The most heavily loaded pinion in a steering servo drives the output gear from a shaft that also carries a wheel at a higher level. It turns on a fixed 1.5 mm pin between a deck, taken as zero, and a ceiling at 7.8 mm. The output gear has 42 teeth of module 0.4, 20 degree pressure angle and shift -0.35, lies at 0.4 to 5.5 mm and is 10.2 mm away; the ratio is to be 4.67. The carried wheel is 1.5 mm wide with a 3.5 mm bore, and its underside must be at 6.15 mm to clear the motor housing, which leaves a radius of 2.7 mm round the axis. Stall brings 0.40 N m and 224 N on the teeth, in grease and both directions, for each of 5,000 servos a year.

The ratio fixes nine teeth. Shifted out by 0.35, they balance the gear's shift and give exactly 10.2 mm between centres. With the tips turned back 0.03 mm the pinion is 4.62 mm across and passes the housing with 0.39 mm to spare.

The length is 7.65 mm, running 0.05 mm above the deck. The first 6.1 mm is full teeth, which cover the gear's whole 5.1 mm face and end in a shoulder just where the wheel must sit. The last 1.55 mm is ground to a 3.53 mm stub that presses into the wheel.

On a 5.1 mm face, 224 N gives a flank pressure of about 1,800 MPa. Tempered steel would dent, so the part is 16MnCr5 with a 60 HRC case over a tough core.

The bore is 1.54 mm and leaves 0.67 mm of metal under the tooth roots.

CAD program (FreeCAD, mm):

```python
"""Long pinion. Its lower end is at z = 0, which is 0.05 mm above the deck; the stub is at the upper end."""

import FreeCAD as App
import Part
from FreeCAD import Vector
from math import acos, cos, degrees, pi, radians, sin, tan


class Teeth:
    def __init__(self, module, count, shift, topping=0, backlash=0.015):
        self.module = module
        self.count = count
        self.shift = shift
        self.topping = topping  # the tips are turned back so far, which leaves them a land
        self.backlash = backlash

    @property
    def tip_d(self):
        return self.module * (self.count + 2 + 2 * self.shift) - 2 * self.topping

    @property
    def root_d(self):
        return self.module * (self.count - 2.5 + 2 * self.shift)


PRESSURE_ANGLE, PINION_TOPPING = 20, 0.03
LONG_PINION = Teeth(0.4, 9, 0.35, PINION_TOPPING)


def polar(origin, length, angle):
    return Vector(origin[0] + length * cos(radians(angle)), origin[1] + length * sin(radians(angle)), 0)


PIN_RUN_D = 1.54
BORE_EDGE = 0.1  # lead-in of small bores
STUB_PRESS = 0.03  # a pinion's teeth, ground down to a stub, bite into its wheel's ground bore like a knurl
LONG_BORE = 3.5
LONG_PINION_L, LONG_STUB_L = 7.65, 1.55


def edges_at(part, z):
    return [e for e in part.Edges if abs(e.BoundBox.ZMin - z) < 0.001 and abs(e.BoundBox.ZMax - z) < 0.001]


def rounds_at(part, z, d):
    return [e for e in edges_at(part, z) if isinstance(e.Curve, Part.Circle) and abs(2 * e.Curve.Radius - d) < 0.001]


def spline(points):
    curve = Part.BSplineCurve()
    curve.interpolate(points)
    return curve.toShape()


def gear_outline(teeth):
    """Involute teeth with round roots; one tooth points along +X."""
    angle = radians(PRESSURE_ANGLE)
    base, tip, root = teeth.module * teeth.count / 2 * cos(angle), teeth.tip_d / 2, teeth.root_d / 2
    thickness = teeth.module * (pi / 2 + 2 * teeth.shift * tan(angle)) - teeth.backlash
    involute = lambda a: tan(a) - a
    half = lambda r: degrees(thickness / (teeth.module * teeth.count) + involute(angle) - involute(acos(min(base / r, 1))))
    foot, pitch = root + 0.25 * teeth.module, 360 / teeth.count
    radii = [foot + (tip - foot) * k / 5 for k in range(6)]
    edges = []
    for turn in (k * pitch for k in range(teeth.count)):
        rise = [polar((0, 0), r, turn - half(r)) for r in radii]
        fall = [polar((0, 0), r, turn + half(r)) for r in reversed(radii)]
        bottom = polar((0, 0), max(root, foot - foot * radians(pitch / 2 - half(foot)) * 0.7), turn + pitch / 2)
        edges += [
            spline(rise),
            Part.Arc(rise[-1], polar((0, 0), tip, turn), fall[0]).toShape(),
            spline(fall),
            Part.Arc(fall[-1], bottom, polar((0, 0), foot, turn + pitch - half(foot))).toShape(),
        ]
    return Part.Face(Part.Wire(edges))


teeth = LONG_PINION
length = LONG_PINION_L
stub_l = LONG_STUB_L
wheel_bore = LONG_BORE

stub_r = (wheel_bore + STUB_PRESS) / 2
gear = gear_outline(teeth).extrude(Vector(0, 0, length))

profile = [
    Vector(stub_r, 0, length - stub_l),
    Vector(teeth.tip_d, 0, length - stub_l),
    Vector(teeth.tip_d, 0, length),
    Vector(stub_r - BORE_EDGE, 0, length),
    Vector(stub_r, 0, length - BORE_EDGE),
]
ring = Part.Face(Part.makePolygon(profile + profile[:1]))
# start the turn in a gap, so that the seam splits no tooth
ring.rotate(Vector(0, 0, 0), Vector(0, 0, 1), 180 / teeth.count)
gear = gear.cut(ring.revolve(Vector(0, 0, 0), Vector(0, 0, 1), 360))

gear = gear.cut(Part.makeCylinder(PIN_RUN_D / 2, length + 2, Vector(0, 0, -1)))
gear = gear.makeChamfer(BORE_EDGE, rounds_at(gear, 0, PIN_RUN_D) + rounds_at(gear, length, PIN_RUN_D))

result = gear
Part.show(result)
```
